Job: form the three round sensor ports in a toy robot's chest, and stop infrared light leaking from the two emitters to the receiver between them.

- Datum: the sensor board's front face, on the middle port's axis.
- Chest holes: 12.3 mm in the middle, 11.3 mm at 15 mm to each side.
- The chest's outer face lies about 13 mm ahead of the board in the middle and 12 mm at the sides. The ports should stand slightly proud, by 4 mm at most.
- Behind the outer ports sit 5 mm emitters, whose beams should be narrowed. The receiver needs a wide view.
- Two chest bosses with 1.8 mm pilot holes end 4 mm ahead of the board, 8 mm to each side and 9.5 mm below the ports. Their 2.3 mm screws also hold the board.
- No load beyond a poking finger. Indoors.
- 60,000 a year.

Stray light is the problem, so each sensor gets its own tube reaching right down to the board. Black ABS blocks the light and moulds in a plain two-plate tool.

The tubes are 11, 12 and 11 mm across, which leaves about 0.3 mm in the chest's holes. They end 13.8 mm ahead of the board at the sides and 15.3 mm in the middle, about 2 mm proud of the chest. Their walls are 1.18 mm at the board and thicken forward as the bore tapers.

In the outer tubes a 5.4 mm opening narrows the emitter's beam. The middle one has no such stop, but its 9.4 mm mouth lies 15.3 mm ahead of the board, so a receiver flat on the board sees only 17° to each side, which isn't the wide view asked for. Before this is made, the receiver must be raised on its leads until its lens is 10 mm ahead of the board; it then sees about 41° to each side.

A 1.4 mm plate joins the tubes and rests on the chest's bosses. Two 5.2 mm spacers behind it carry the board, so the same two screws clamp insert and board together.

CAD program (CadQuery, mm):

```python
"""Port insert. Each tube reaches down to the sensor board, so that no light passes from the emitters to the receiver.

Drawn where it sits in the robot: the brief's datum is at (0, -20, 220.5), -Y is forward and +Z is up.
"""

import math
import cadquery as cq


RIB = 1.4
TAPER = 2 * math.tan(math.radians(0.6))  # growth of a boss's diameter along its length
BOSS_D = 5.2
SMALL_CLEAR_D = 2.5
PORT_Z, PORTS = 220.5, ((-15, 11, -33.8), (0, 12, -35.3), (15, 11, -33.8))  # x, diameter and face of each
PORT_PLATE_Y = -24
SENSOR_BOARD_Y = -20
PORT_SCREWS = ((-8, 211), (8, 211))


def turned(at, *stations):
    """A solid of revolution along Y through stations (place, diameter)."""
    x, z = at
    profile = [(0, stations[0][0]), *((d / 2, y) for y, d in stations), (0, stations[-1][0])]
    return (
        cq.Workplane("XY", origin=(x, 0, z))
        .polyline(profile)
        .close()
        .revolve(360, (0, 0, 0), (0, 1, 0))
    )


back = PORT_PLATE_Y + RIB
plate = cq.Workplane("XZ", origin=(0, back, PORT_Z))

# The plate: a bar across the ports and a tab below it for the screws
piece = plate.rect(34, 8).extrude(RIB, taper=1)
piece = piece.union(
    plate.moveTo(11.5, 1)
    .lineTo(-11.5, 1)
    .lineTo(-11.5, -10)
    .tangentArcPoint((3, -3))
    .lineTo(8.5, -13)
    .tangentArcPoint((3, 3))
    .close()
    .extrude(RIB, taper=1)
)

for x, d, face in PORTS:
    piece = piece.union(
        turned((x, PORT_Z), (SENSOR_BOARD_Y, d), (back, d + 0.1), (face + 0.4, d - 0.1), (face, d - 0.9))
    )

root = back - 0.5
for at in PORT_SCREWS:
    piece = piece.union(
        turned(at, (SENSOR_BOARD_Y, BOSS_D), (root, BOSS_D + TAPER * (SENSOR_BOARD_Y - root)))
    )

for x, d, face in PORTS:
    stop = ((face + 3.5, 5.4), (face + 2.3, 5.4)) if x else ()  # narrows an emitter's beam
    piece = piece.cut(
        turned(
            (x, PORT_Z),
            (SENSOR_BOARD_Y + 1, d - 2.3),
            (face + 3.5, d - 3),
            *stop,
            (face + 2, d - 3.6),
            (face - 0.5, d - 2.4),
        )
    )

piece = piece.cut(
    cq.Workplane("XZ", origin=(0, -18, 0))
    .pushPoints(PORT_SCREWS)
    .circle(SMALL_CLEAR_D / 2)
    .extrude(12)
)

result = piece
```
